The handle of a gear puller moves a cage backward and forward. This ring is the cage's rear end, where the turning handle pushes and pulls it.

Datum is the handle's shoulder. In front of it the handle has a 35 mm spigot, and a retaining ring on that spigot leaves 6.6 mm of room. The shoulder is about 42 mm across. The ring must not bind when the handle turns, even with plate that is 0.4 mm over its nominal thickness.

Two braces join the ring, one on each side. Their inner webs are 37.5 mm from the axis there and 21 mm wide to the corners, 12.7 mm of it flat, with flanges turned in by 58 degrees and an inner bend radius of 7.5 mm. Toward the front the braces spread, each at 16 degrees to the axis. The inner faces of the webs end 1 mm in front of the datum.

Axial load is about 1.6 kN in all. The handle turns slowly by hand, in oil and dust. Make it for 4,000 tools a year.

A flat plate does this job. S355, 6 mm thick, is laser cut and deburred, and needs no machining.

In the 6.6 mm space it has 0.6 mm of end play, so with plate 0.4 mm over size the handle still turns freely. The bore is 35.4 mm on the 35 mm spigot: it stays loose as cut and welded, and the handle's shoulder still overlaps the plate by more than 3 mm.

The outline is an octagon, 75 mm wide and 56 mm high. Its sides follow the inside of the braces, so the plate locates them for welding, and its corners are rounded to 8 mm to clear their bends. At the narrowest place 10 mm of plate is left round the bore.

It is powder coated together with the welded cage. The bore and the thrust faces are masked, because 70 µm of powder on each surface would use up play.

The part in OpenSCAD (millimetres):

```openscad
// Rear ring. z runs rearward from its front face; the handle's shoulder bears on the rear face, at z = 6.
//
// REAR_Y and BRACE_Y are measured rearward from the front face of the puller's head; the shoulder is at 46.5 there.

$fn = 96;

RING_T = 6;
REAR_Y = 40.5;
REAR_H = 28;
REAR_BORE = 35.4;  // loose on the handle's spigot as cut and welded
BRACE_R = 7.5;
BRACE_BEND = 58;
BRACE_ANGLE = 16;
BRACE_WEB = 21;
BRACE_X = 37.5;  // inside of the web, at its rear end
BRACE_Y = 45.5;
eps = 0.01;

// The corners of an outline that is symmetric about both axes.
function all_round(quarter) =
    let (half = concat(quarter, [for (i = [len(quarter) - 1 : -1 : 0]) [-quarter[i].x, quarter[i].y]]))
    concat(half, [for (p = half) -p]);

// An octagon whose ends fit into the braces.
function ring_outline(front, height) =
    let (
        x = BRACE_X + max(BRACE_Y - front - RING_T, 0) * tan(BRACE_ANGLE),
        z = BRACE_WEB / 2,
        run = (height - z) * tan(BRACE_BEND) / cos(BRACE_ANGLE)
    )
    all_round([[x, z], [x - run, height]]);

module ring() {
    corner_r = BRACE_R + 0.5;
    difference() {
        linear_extrude(RING_T)
            offset(r = corner_r)
                offset(delta = -corner_r)
                    polygon(ring_outline(REAR_Y, REAR_H));
        translate([0, 0, -eps])
            cylinder(d = REAR_BORE, h = RING_T + 2 * eps);
    }
}

ring();
```
